We need a former for our contactor's 380 V coil (5,800 turns, 0.132 mm over enamel, about 99 °C) and its terminals; 300,000 a year. Millimetres from the magnet's axis, and forward from the panel:

- Legs, 14 x 16: the core's ends at 30.9; the armature's enters to 31, up to 0.7 off centre. Outer legs 40 apart.
- The core can leap 1.2; its bracket, at 14, then stops on this part.
- Springs, 5.8 bore, above and below: two in front at 15, seat 40.2, 5.9 N each; two behind at 14, seat 20.1, 17 N each, 24 in a leap.
- Housing ribs, 7.4 each side, 38.3 apart vertically, stop it at 22.1; walls 42.2 apart.
- Terminals 13.4 left above, right below, in 13.5 notches: barbed strip 10.1 x 1.2, back at 15.8; M3.5 screw at 29.2, tip 11, its washer 7.8 wide, its collar 4.7 across and back to 14.7; tag at 19.5. Cover tongues support them at 8.5.

One piece must insulate a hot 380 V winding and hold its live terminals. At 300,000 a year that suits injection moulding, in flame-retardant PBT-GF30 V0.

- **Winding room:** 7.5 x 16.2 mm. The wire takes 5,800 x 0.132² = 101 mm², or 83%. A recess in the rear flange leads the inner end to the upper terminal, clear of the layers.
- **Bore:** it stands at least 0.25 mm off the core, but at least 0.8 mm off the armature, which can run 0.7 mm off centre.
- **Tube:** its rear end lies at 15.2 mm, so the bracket stops after 1.2 mm.
- **Flanges:** the front one, 38 mm high, passes between the ribs; the rear one, 41.8 mm, stops against them. The springs hold it there with at least 2 x 17 - 2 x 5.9 = 22 N.
- **Pegs:** 6 mm, so the springs grip them during assembly.
- **Terminal towers:** barbs bite in a 10.3 mm groove, over a pocket that clears the screw. The cover behind takes the screwdriver's thrust.

CAD program (build123d, mm):

```python
"""Bobbin."""

from build123d import *

DRAFT = 0.5
PLAY = 0.25  # a side, between the bore and the core
STOP_Y = 19
STRIP_T = 1.2
GROOVE_PLAY = 0.1
RETURN_Y = 15
STACK = 16
LEG = 14
YOKE = 7.5
CORE_Z = 4.8
POLE_Z = 31
PAPER_T = 0.5
BRACKET_T = 1.2
BUFFER_Y = 14
LEAP = 1.2
BRACKET_Z = CORE_Z + YOKE + PAPER_T
BORE = 0.8
TUBE = 1.8
BORE_Z = POLE_Z - 1  # behind this the bore fits the core; before it, it clears the armature
COIL_Z, COIL_L, FLANGE_W, FLANGE_DRAFT = 22.3, 16.2, 37, 0.2
FLANGE_YS, FLANGE_TS = (20.9, STOP_Y), (2.2, 1.7)  # rear and front
BOBBIN_BACK, BOBBIN_FRONT = COIL_Z - FLANGE_TS[0], COIL_Z + COIL_L + FLANGE_TS[1]
PEG_D, PEG_GRIP, PEG_H = 6, 1, 2.5  # the pegs are 0.2 tight in the springs' end coils
START_X = -9.7
LEAD_WAY = 1.2
TOWER_X, TOWER_W, TOWER_Z, TOWER_TOP, TOWER_WALL = -13.4, 13, 8.5, 34, 1.5
TOWER_FRONT = COIL_Z - FLANGE_DRAFT
COIL_SEAT = 15.8
COIL_PAD_W = 10.1
TOWER_STEPS = ((8.9, COIL_SEAT + 0.5), (6.3, 13), (4, 10))  # width, floor
TAG_Y = 19.5
ENDS = (Rot(0, 0, 0), Rot(0, 0, 180))  # as drawn, and half a turn round
FLIP = Rot(0, 180, 0)
UP = (Align.CENTER, Align.CENTER, Align.MIN)
CUT = Mode.SUBTRACT


def opposed(x, y=0, z=0):
    """A place and its twin half a turn round the magnet's axis."""
    return [end * Pos(x, y, z) for end in ENDS]


def slab(width, y0, y1, z0, z1, mode=Mode.ADD):
    """A box centred across x, between limits in y and z."""
    with Locations((0, (y0 + y1) / 2, z0)):
        Box(width, y1 - y0, z1 - z0, align=UP, mode=mode)


def symmetric(half):
    """Corners (u, v, radius) of an outline, from those of its right half."""
    return half + [(-u, v, r) for u, v, r in reversed(half)]


def rounded(width, height, radius):
    return symmetric([(width / 2, -height / 2, radius), (width / 2, height / 2, radius)])


def round_leg(offset):
    """An outline that stands off the magnet's centre leg."""
    return rounded(LEG + 2 * offset, STACK + 2 * offset, offset)


def outline(corners):
    with BuildSketch() as face:
        Polygon(*[c[:2] for c in corners], align=None)
        for u, v, radius in corners:
            if radius:
                fillet(face.vertices().sort_by_distance((u, v, 0))[0], radius)
    return face.sketch


tail = BRACKET_Z + BRACKET_T + LEAP  # the tube's end stops the core's leap
with BuildPart() as bobbin:
    with BuildSketch(Plane.XY.offset(tail)):
        add(outline(round_leg(TUBE)))
    extrude(amount=BOBBIN_FRONT - tail)
    with BuildSketch(Plane.YZ):  # flanges thin toward their ends
        for place, end, thick in zip((Pos(0, BOBBIN_BACK), Pos(0, BOBBIN_FRONT) * ENDS[1]), FLANGE_YS, FLANGE_TS):
            with Locations(place):
                Polygon((-end, 0), (end, 0), (end, thick - FLANGE_DRAFT), (0, thick), (-end, thick - FLANGE_DRAFT), align=None)
    extrude(amount=FLANGE_W / 2, both=True)
    # stepped bore, with a lead-in at each mouth
    for gap, z, length, taper in ((PLAY, BORE_Z, -BORE_Z, DRAFT), (BORE, BORE_Z, BORE_Z, DRAFT), (PLAY, tail + 1, -1, 30), (BORE, BOBBIN_FRONT - 1, 1, 30)):
        with BuildSketch(Plane.XY.offset(z)):
            add(outline(round_leg(gap)))
        extrude(amount=length, taper=-taper, mode=CUT)
    with Locations(*opposed(0, RETURN_Y, BOBBIN_FRONT), *[p * FLIP for p in opposed(0, BUFFER_Y, BOBBIN_BACK)]):
        Cylinder(PEG_D / 2, PEG_GRIP, align=UP)
        with Locations((0, 0, PEG_GRIP)):
            Cone(PEG_D / 2, PEG_D / 2 - 0.5, PEG_H - PEG_GRIP, align=UP)
        Cylinder(PEG_D / 4, PEG_H, align=UP, mode=CUT)
    with BuildSketch(Plane.XY.offset(TOWER_FRONT)):  # terminal towers
        with Locations(*opposed(TOWER_X)):
            add(outline(symmetric([(TOWER_W / 2, TAG_Y - TOWER_WALL, 0), (TOWER_W / 2, TOWER_TOP, 0)])))
    extrude(amount=TOWER_Z - TOWER_FRONT, taper=DRAFT)
    with BuildSketch(*[Plane(p * Rot(90, 0, 0)) for p in opposed(TOWER_X, TAG_Y)]):  # stepped pocket for washer, collar and screw
        for width, floor in TOWER_STEPS:
            with Locations((0, floor)):
                Rectangle(width, COIL_Z - floor, align=(Align.CENTER, Align.MIN))
    extrude(amount=TAG_Y - TOWER_TOP, taper=-DRAFT, mode=CUT)
    with Locations(*opposed(TOWER_X)):  # groove that grips the terminal
        slab(COIL_PAD_W + 2 * GROOVE_PLAY, TAG_Y, TOWER_TOP, COIL_SEAT, COIL_SEAT + STRIP_T, CUT)
    with BuildSketch(Plane.XY.offset(COIL_Z - LEAD_WAY)):  # the start lead lies here under tape, clear of the layers
        right = START_X + LEAD_WAY / 2
        Polygon((right - LEAD_WAY, 0), (right, 0), (right, TAG_Y), (TOWER_X, TAG_Y), align=None)
    extrude(amount=LEAD_WAY, mode=CUT)

result = bobbin.part
```
